This part joins a garden tool rack to a vehicle's hitch. Its front end slides into a level socket, 46 mm square inside and clear for 110 mm. Measured forward from the rack's lower pin, the socket's mouth is at 100 mm and its 1/2 in cross pin at 150 mm. The rack's 12 mm lower pin crosses at the same mid-height, between two plates 47 mm apart. Two 4 mm plates, 44 mm apart over their outsides, are welded on top and carry a second pin. Braking bends the part with up to 83 Nm and loads the lower pin with about 1 kN. It works outdoors, and 2,000 are needed a year.

The socket asks for a square section, and stock 45 x 2 mm tube in S235 gives one without machining. With 80 microns of powder on each face it measures 45.16 mm, which leaves 0.84 mm of play in the socket.

Bending is mild: 83 Nm on a section modulus of about 4,500 mm³ gives 18 MPa. The lower pin bears on two 2 mm walls with 1,000 / (2 x 2 x 12) = 21 MPa.

The tube is sawn 211 mm long. It reaches 96 mm into the socket, for a long hold, and ends 15 mm behind the lower pin.

Both cross holes are drilled through both walls in one pass, so that they line up. The hitch's hole is 13.5 mm and the rack's 12.7 mm; coated, they leave about 0.6 and 0.5 mm of play. The top stays plain, as a flat for the welded plates.

The part in FreeCAD (millimetres):

```python
"""Shank. Origin: middle of the section, 42 mm ahead of the rack's lower pin; the hitch lies toward -y."""

import FreeCAD as App
import Part
from FreeCAD import Vector

SHANK = 45
SHANK_WALL, SHANK_R = 2, 3
SHANK_FRONT, SHANK_REAR = -154, 57
HITCH_HOLE, HITCH_HOLE_Y = 13.5, -108  # 0.6 of play on the hitch's pin once it is coated
PIN_HOLE = 12.7
LOWER_PIN_Y = 42
SHANK_HOLES = [(HITCH_HOLE_Y, HITCH_HOLE), (LOWER_PIN_Y, PIN_HOLE)]


def square_bar(side, radius):
    bar = Part.makeBox(
        side, SHANK_REAR - SHANK_FRONT, side, Vector(-side / 2, SHANK_FRONT, -side / 2)
    )
    long_edges = [e for e in bar.Edges if abs(e.tangentAt(e.FirstParameter).y) > 0.99]
    return bar.makeFillet(radius, long_edges)


bore = square_bar(SHANK - 2 * SHANK_WALL, SHANK_R - SHANK_WALL)
shank = square_bar(SHANK, SHANK_R).cut(bore)
for y, hole in SHANK_HOLES:
    shank = shank.cut(
        Part.makeCylinder(hole / 2, 2 * SHANK, Vector(-SHANK, y, 0), Vector(1, 0, 0))
    )

result = shank
Part.show(result)
```
